A grinding head's slide travels 20 mm and needs a fixed stop for both ends of its stroke. The stop stands on the slide's bed and reaches through a slot in the moving plate.

From the bed's face, the plate lies between 28 and 42 mm high. Its slot is 22 mm wide and 76 long, with the length along the travel. The ends of the slot strike two bought rubber buffers, 12 mm across and 8 high, each with an M4 stud 8 long, which the stop carries. The bed is 12 mm thick, and its back is free for screws until the head is mounted. Counterbores there leave 5.5 mm of the bed under the screws' heads, which lie below its back.

The worst blow, when the air pushes the slide home, is estimated at 900 N. The room is closed and purged, so little dust gets in. One per head, 400 a year.

The slot fixes the length: 76 less 20 of travel and two buffers of 8 leaves 40 mm. I make the block 16 wide, 3 clear of the slot on each side, and 42 high, level with the plate's front. The buffers' M4 threads sit 35 above the bed, in the middle of the plate's thickness, so the slot's ends hit them squarely.

The blow tips the block with 900 N × 35 mm = 31.5 Nm. Two M6 screws from behind the bed, 24 apart along the travel, hold it; the far one takes about 0.9 kN. At the foot, through the screw holes, bending is about 8 MPa.

So 6061 is ample. The block is milled from bar and tapped in the foot and at both ends. With one piece carrying both buffers, their distance is set by a single milled length.

The part in build123d (millimetres):

```python
"""Slide stop. The bed's face is at x = 197 and the block rises from it along +X; the slide travels along Z."""

import math
from collections import namedtuple
from build123d import *

Bolts = namedtuple("Bolts", "axis at points d length grip head", defaults=["ISO4762"])  # axis: the side of the heads; at: the joint face


def polar(r, angle, centre=(0, 0)):
    return centre[0] + r * math.cos(math.radians(angle)), centre[1] + r * math.sin(math.radians(angle))


def circle_of(r, count, start=0, step=None, centre=(0, 0)):
    return [polar(r, start + k * (step or 360 / count), centre) for k in range(count)]


def four(a, b, centre=(0, 0)):
    return [(centre[0] + i * a / 2, centre[1] + j * b / 2) for i, j in ((-1, -1), (1, -1), (1, 1), (-1, 1))]


PITCH = {3: 0.5, 4: 0.7, 5: 0.8, 6: 1, 8: 1.25, 10: 1.5, 12: 1.75, 14: 2, 16: 2}
BED = 197
BLOCK_HEIGHT = 28
MOVING_BACK = BED + BLOCK_HEIGHT
MOVING_FRONT = MOVING_BACK + 14
SLIDE_STOP_AT = (0, 44)
SLIDE_STOP_WIDTH = 16
SLIDE_STOP_LENGTH = 40
SLIDE_STOP = [(*p, 1) for p in four(SLIDE_STOP_WIDTH, SLIDE_STOP_LENGTH, SLIDE_STOP_AT)]
SLIDE_STOP_BOLTS = Bolts("-X", BED, circle_of(12, 2, 90, centre=SLIDE_STOP_AT), 6, 20, 5.5)
BUMPER_STUDS = [Bolts(axis, SLIDE_STOP_AT[1] + s * SLIDE_STOP_LENGTH / 2, [((MOVING_BACK + MOVING_FRONT) / 2, 0)], 4, 8, 0) for axis, s in (("+Z", 1), ("-Z", -1))]
DIRECTIONS = {"X": ((1, 0, 0), (0, 1, 0), (0, 0, 1)), "Y": ((0, 1, 0), (1, 0, 0), (0, 0, 1)), "Z": ((0, 0, 1), (1, 0, 0), (0, 1, 0))}
CUT = Mode.SUBTRACT


def sign(axis):
    return -1 if axis[0] == "-" else 1


def spot(axis, along, at=(0, 0)):
    a, u, v = map(Vector, DIRECTIONS[axis[-1]])
    return a * along + u * at[0] + v * at[1]


def across(axis, along):
    u, v = spot(axis, 0, (1, 0)), spot(axis, 0, (0, 1))
    return Plane(spot(axis, along), x_dir=u, z_dir=u.cross(v))


def segments(outline):
    """The lines (start, None, end) and arcs (start, middle, end) of an outline."""
    corners = []
    for before, corner, after in zip([outline[-1], *outline], outline, [*outline[1:], outline[0]]):
        p, r = complex(*corner[:2]), corner[2] if len(corner) > 2 else 0
        a, b = ((complex(*q[:2]) - p) / abs(complex(*q[:2]) - p) for q in (before, after))
        half = math.acos(max(-1, min(1, (a / b).real))) / 2
        if r > 0 and abs(a + b) > 1e-6:
            leg = r / math.tan(half)
            corners.append((p + a * leg, p + (a + b) / abs(a + b) * (r / math.sin(half) - r), p + b * leg))
        else:
            corners.append((p - a * min(r, 0), None, p - b * min(r, 0)))
    runs = [run for corner, following in zip(corners, [*corners[1:], corners[0]]) for run in (corner, (corner[2], None, following[0]))]
    return [tuple(None if p is None else (p.real, p.imag) for p in run) for run in runs if abs(run[2] - run[0]) > 1e-6]


def sketch(outline, plane):
    with BuildSketch(plane) as drawn:
        with BuildLine():
            for start, middle, end in segments(outline):
                ThreePointArc(start, middle, end) if middle else Line(start, end)
        make_face()
    return drawn.sketch


def prism(outline, axis, start, end, mode=Mode.ADD):
    extrude(sketch(outline, across(axis, start)), abs(end - start), dir=spot(axis, math.copysign(1, end - start)), mode=mode)


def rounds(axis, start, end, d, points=((0, 0),), mode=Mode.ADD):
    with BuildSketch(across(axis, start)) as drawn:
        with Locations(*points):
            Circle(d / 2)
    extrude(drawn.sketch, abs(end - start), dir=spot(axis, math.copysign(1, end - start)), mode=mode)


def drilled(axis, top, floor, d, points=((0, 0),)):
    rounds(axis, top, floor, d, points, CUT)


def thread_depth(bolts):
    return math.ceil(bolts.length - bolts.grip + 1.5 * PITCH[bolts.d])


def drill_depth(bolts):
    return thread_depth(bolts) + math.ceil(1.5 * PITCH[bolts.d] + 0.1)


def tapped(bolts, through=0):
    s = sign(bolts.axis)
    drilled(bolts.axis, bolts.at, bolts.at - s * (through or thread_depth(bolts)), bolts.d, bolts.points)
    if not through:
        drilled(bolts.axis, bolts.at, bolts.at - s * drill_depth(bolts), round(bolts.d - PITCH[bolts.d] + 0.001, 1), bolts.points)


with BuildPart() as part:
    prism(SLIDE_STOP, "X", BED, MOVING_FRONT)
    for bolts in (SLIDE_STOP_BOLTS, *BUMPER_STUDS):
        tapped(bolts)

result = part.part
```
